This upright carries a rear corner of a firewood rack's sloping roof, and the same piece must serve left and right. Measured up from its foot, it stands on a 25 mm square tube post, in a socket with 7 mm cross holes, running front to back, at 13 and 31 mm; a bracket for the end rail has 7 mm holes at 222 and 318 mm, also running front to back, one for the roof beam has them at 514 and 610 mm, running along the rack's length, and the roof's edge is held by an M5 screw at 662 mm, also along the length, with the roof's underside 9 mm above that screw, square to a slope of 12.5 degrees. It stands outdoors, takes 195 N of snow and up to 70 N m of bending when someone leans on the rack, and 40,000 are needed a year.

The socket and the post below settle the section: 25 mm square steel tube, so that the ends meet wall on wall and pass the weight directly. With a 1.5 mm wall and a 7 mm hole through two faces, the section modulus is about 757 mm³, and 70 N m gives 92 MPa against the 235 MPa yield of S235.

The length is 668 mm, 6 mm above the roof screw. The roof slopes, so the post's downhill edge comes closest to it: 6 x cos 12.5° + 12.5 x sin 12.5° = 8.6 mm, inside the 9 mm available. One millimetre more would touch.

Every hole goes through both walls, the roof screw's 5.8 mm hole included, so one post fits either side of the rack. The tube is sawn square, drilled in a jig and powder coated. All holes lie on the flats.

The part in CadQuery (millimetres):

```python
"""Rear post."""

import cadquery as cq

TUBE, TUBE_R = 25, 2.5
WALL = 1.5  # bears a through bolt tightened to 3 N m
SPLICE_Z = 1050
END_RAIL_Z = 1390
FRONT_TOP, RISE = 1588, 130  # the rear posts stand RISE higher
BEAM_DROP = 36  # post top to the underside of its beam
BOLT_HOLE = 7  # clearance for M6
POST_LEG_HOLES = (22, 118)
SPLICE_HOLES = (13, 31)
SCREW_HOLE = 5.8
POST_SCREW_DROP = 6
FRONT_POST_L = FRONT_TOP - SPLICE_Z
REAR_POST_L = FRONT_POST_L + RISE


def upper_post_holes(length):
    return ([(BOLT_HOLE, "X", length - BEAM_DROP - h) for h in POST_LEG_HOLES]
            + [(BOLT_HOLE, "Y", z) for z in (*SPLICE_HOLES, *(END_RAIL_Z - SPLICE_Z - h for h in POST_LEG_HOLES))]
            + [(SCREW_HOLE, "X", length - POST_SCREW_DROP)])


REAR_POST_HOLES = upper_post_holes(REAR_POST_L)


def crosswise(axis, z):
    return cq.Workplane("YZ" if axis == "X" else "XZ", origin=(0, 0, z))


length = REAR_POST_L
holes = REAR_POST_HOLES

bore = (
    cq.Workplane("XY")
    .rect(TUBE - 2 * WALL, TUBE - 2 * WALL)
    .extrude(length)
    .edges("|Z")
    .fillet(TUBE_R - WALL)
)
tube = (
    cq.Workplane("XY")
    .rect(TUBE, TUBE)
    .extrude(length)
    .edges("|Z")
    .fillet(TUBE_R)
    .cut(bore)
)
for d, axis, z in holes:
    tube = tube.cut(crosswise(axis, z).circle(d / 2).extrude(TUBE, both=True))

result = tube
```
